A belt pulley drives a gear train through this shaft. Zero is the inner face of its larger ball bearing; plus is into the gear room.

The pulley, 19 bore with a 6 mm key, runs from -62.5 to -32 and is clamped by an end washer with an M6 screw. The belt pulls sideways at -46.7 with 360 N. A lip seal for a 25 mm shaft sits from -30 to -23, a 25 x 52 x 15 ball bearing from -15 to 0, and a 20 x 42 x 12 one from 22 to 34.

Between the bearings it drives a wheel of 70 teeth, module 1.25, from 2 to 17, at 60.625 mm centres. Torque reaches 21 N m at 525 rpm. There's oil inside and a dry belt outside. We need 600 a year.

With 70 teeth on the wheel, the centre distance leaves 27 for the pinion. Its root circle is 30.6 mm, so it can be cut in one piece with a 30 mm shaft, from bar that holds its 36.25 mm tips, and the hob runs out above the shoulders. The pinion is 16 wide, to cover the wheel's 15.

The material is 16MnCr5, case hardened for the teeth and the seal's lip. The shaft is turned from bar, and its seats are ground between centres. A plain M6 thread would give the grinder's centre no cone at the pulley's end, so its mouth has a 60° countersink, 9.6 mm across. That takes 3.1 mm of the thread's 16 and leaves 12.9 mm for the end washer's screw.

One 25 mm diameter serves both bearing and seal. The 30 mm part between the bearings gives each inner ring its shoulder. The pulley's seat ends 0.5 mm short of the pulley's face, so the end washer presses on the pulley and not on the shaft.

The belt bends the shaft most at the larger bearing: 360 N x 39 mm on 25 mm is about 9 MPa. At the keyway 21 N m gives about 29 MPa.

The model, in CadQuery:

```python
"""Input shaft. Its z, along which the places named X lie, points into the gear room; the brief's zero is at z = -202."""

import math
import cadquery as cq

PIP_D = 2.5
PIP_MOUTH = 5.3
PIP_DEPTH = 5
ROOT_R = 0.6  # a turned inside corner
KEYWAY_R = 0.381
RELIEF_L, RELIEF_DEPTH = 2.5, 0.3  # where a ground seat meets its shoulder
SLIP = 0.03
BEARING_PRESS = 0.01
FACE_X = -201
COVER_T = 23
COVER_X = FACE_X - COVER_T
INPUT_MODULE = 1.25
INPUT_TEETH = 27
COUNTER_WHEEL_W = 15
BACKLASH, HOB_TIP_R = 0.06, 0.38  # taken off each wheel's teeth; the hob's tip radius, in modules
COUNTER_WHEEL_X = -200
INPUT_D = 30
INPUT_KEY_L = 22
INPUT_THREAD = 16
INPUT_THREAD_MOUTH = 9.6  # across the cone for the grinder's centre
COVER_BEARING_X = FACE_X - 1  # the inner face of the larger bearing
INPUT_BOSS_X = -180
SMALL_BEARING, INPUT_BEARING = (20, 42, 12), (25, 52, 15)  # 6004 and 6205
PULLEY_BORE = 19
PULLEY_SEAT_X = -234
KEYS = {6: (6, 3.5, 2.8), 14: (9, 5.5, 3.8)}  # DIN 6885, by width: height, depth in the shaft, depth in the hub
MOTOR_SHAFT_L = 40
PITCH = {4: 0.7, 5: 0.8, 6: 1, 8: 1.25, 10: 1.5}


def polar(radius, angle, centre=(0, 0)):
    return centre[0] + radius * math.cos(math.radians(angle)), centre[1] + radius * math.sin(math.radians(angle))


def turned(*points):
    """A closed profile of (radius, height), revolved about z. A third number rounds that corner."""
    profile = cq.Sketch().polygon([point[:2] for point in (*points, points[0])])
    for u, v, radius in (point for point in points if len(point) == 3):
        profile = profile.vertices(cq.selectors.NearestToPointSelector((u, v, 0))).fillet(radius).reset()
    return cq.Workplane("XZ").placeSketch(profile).revolve(360, (0, 0, 0), (0, 1, 0))


def relief_groove(r, z, way):
    """DIN 509 E, from a shoulder at z that way along a ground seat."""
    return [(r - RELIEF_DEPTH, z, ROOT_R), (r - RELIEF_DEPTH, z + way * RELIEF_L / 2), (r, z + way * RELIEF_L)]


def steps_line(start, *steps, edge=0.5, relieved=()):
    """The turned line of a shaft from start: each step is (diameter, to). Outer corners are chamfered and inner ones round; the relieved diameters end in a groove."""
    points, low = [], start
    sizes = [0, *(d for d, _ in steps), 0]
    for k, (d, high) in enumerate(steps):
        ends = []
        for z, way, other in ((low, 1, sizes[k]), (high, -1, sizes[k + 2])):
            if d > other + 2 * (edge + ROOT_R):
                ends.append([(d / 2 - edge, z), (d / 2, z + way * edge)])
            elif other > d + 2 * (edge + ROOT_R):
                ends.append(relief_groove(d / 2, z, way) if d in relieved else [(d / 2, z, ROOT_R)])
            else:  # a low step is a ramp
                ends.append([(d / 2, z + way * max(d - other, 0))])
        points += ends[0] + ends[1][::-1]
        low = high
    return points


def solid_of(line):
    """The solid between a turned line and its axis."""
    return turned((0, line[0][1]), *line, (0, line[-1][1]))


def centre_hole():
    """Down from z = 0, for the centres of lathe and grinder."""
    cone = (PIP_MOUTH - PIP_D) / 2 / math.tan(math.radians(30))
    return turned((0, 0), (PIP_MOUTH / 2, 0), (PIP_D / 2, -cone), (PIP_D / 2, -PIP_DEPTH), (0, -PIP_DEPTH - 0.3 * PIP_D))


def tapped(d, depth, mouth):
    """A blind coarse thread down from z = 0, its mouth a cone of 60 degrees for the grinder's centre; the core hole goes three pitches further."""
    pitch = PITCH[d]
    core, end = (d - pitch) / 2, depth + 3 * pitch
    cone = (mouth - d) / 2 / math.tan(math.radians(30))
    return turned((0, 0), (mouth / 2, 0), (d / 2, -cone), (d / 2, -depth), (core, -depth), (core, -end), (0, -end - 0.6 * core))


def key_seat(d, width, z):
    """The floor of a keyway on a shaft's +x side, the key's length along the shaft."""
    return cq.Plane(origin=(d / 2 - KEYS[width][1], 0, z), xDir=(0, 0, 1), normal=(1, 0, 0))


def milled_keyway(d, width, length, z):
    return (
        cq.Workplane(key_seat(d, width, z))
        .slot2D(length, width)
        .extrude(KEYS[width][0])
        .faces("<X")
        .edges()
        .fillet(KEYWAY_R)
    )


def tip_d(module, teeth):
    return module * (teeth + 2)


def tooth_gaps(module, teeth, z, width):
    """The gaps between involute teeth of 20 degrees as the hob rolls them, up from height z, one tooth on the x axis."""
    pitch, nose, slope = module * teeth / 2, HOB_TIP_R * module, math.radians(20)
    half, sunk, top = (math.pi * module / 2 + BACKLASH) / 2, 1.25 * module - nose, pitch + 1.1 * module

    def rolled(aside, depth, normal):
        """Where that point of the hob's tooth cuts, as radius and angle."""
        x, y = depth / math.tan(normal), pitch - depth
        return math.hypot(x, y), math.degrees(math.atan2(x, y) - (x - aside) / pitch)

    land = half - sunk * math.tan(slope) - nose / math.cos(slope)
    root = [rolled(land + nose * math.cos(a), sunk + nose * math.sin(a), a) for a in map(math.radians, (90, 70, 50, 36, 26, 20))]
    low, high = sunk + nose * math.sin(slope), math.sin(slope) * (pitch * math.sin(slope) - math.sqrt(top**2 - (pitch * math.cos(slope)) ** 2))
    flank = [rolled(half - depth * math.tan(slope), depth, slope) for depth in (low + (high - low) * (k / 5) ** 0.7 for k in range(6))]
    gap = (
        cq.Workplane("XY", origin=(0, 0, z))
        .spline([polar(r, -angle) for r, angle in root[::-1]] + [polar(r, angle) for r, angle in root])
        .spline([polar(r, angle) for r, angle in flank[1:]], includeCurrent=True)
        .threePointArc((top, 0), polar(top, -flank[-1][1]))
        .spline([polar(r, -angle) for r, angle in flank[-2::-1]], includeCurrent=True)
        .close()
        .extrude(width)
        .val()
    )
    return cq.Workplane("XY").polarArray(0, 180 / teeth, 360, teeth).eachpoint(lambda loc: gap.moved(loc))


INPUT_END_X = COVER_X - MOTOR_SHAFT_L
INPUT_KEY_X = (INPUT_END_X + PULLEY_SEAT_X) / 2
INPUT_TIP_X = INPUT_BOSS_X + SMALL_BEARING[2]
INPUT_PINION_X = COUNTER_WHEEL_X - 0.5
INPUT_PINION_W = COUNTER_WHEEL_W + 1
SMALL_SEAT_D, INPUT_SEAT_D = SMALL_BEARING[0] + BEARING_PRESS, INPUT_BEARING[0] + BEARING_PRESS
INPUT_GROUND = [PULLEY_BORE - SLIP, INPUT_SEAT_D, SMALL_SEAT_D]
INPUT_SHAFT_LINE = steps_line(INPUT_END_X, (PULLEY_BORE - SLIP, PULLEY_SEAT_X), (INPUT_SEAT_D, COVER_BEARING_X), (INPUT_D, INPUT_PINION_X),
                              (tip_d(INPUT_MODULE, INPUT_TEETH), INPUT_PINION_X + INPUT_PINION_W), (INPUT_D, INPUT_BOSS_X), (SMALL_SEAT_D, INPUT_TIP_X), relieved=INPUT_GROUND)

shaft = (
    solid_of(INPUT_SHAFT_LINE)
    .cut(tooth_gaps(INPUT_MODULE, INPUT_TEETH, INPUT_PINION_X, INPUT_PINION_W))
    .cut(milled_keyway(PULLEY_BORE, 6, INPUT_KEY_L, INPUT_KEY_X))
    .cut(tapped(6, INPUT_THREAD, INPUT_THREAD_MOUTH).rotate((0, 0, 0), (1, 0, 0), 180).translate((0, 0, INPUT_END_X)))
    .cut(centre_hole().translate((0, 0, INPUT_TIP_X)))
)

result = shaft
```
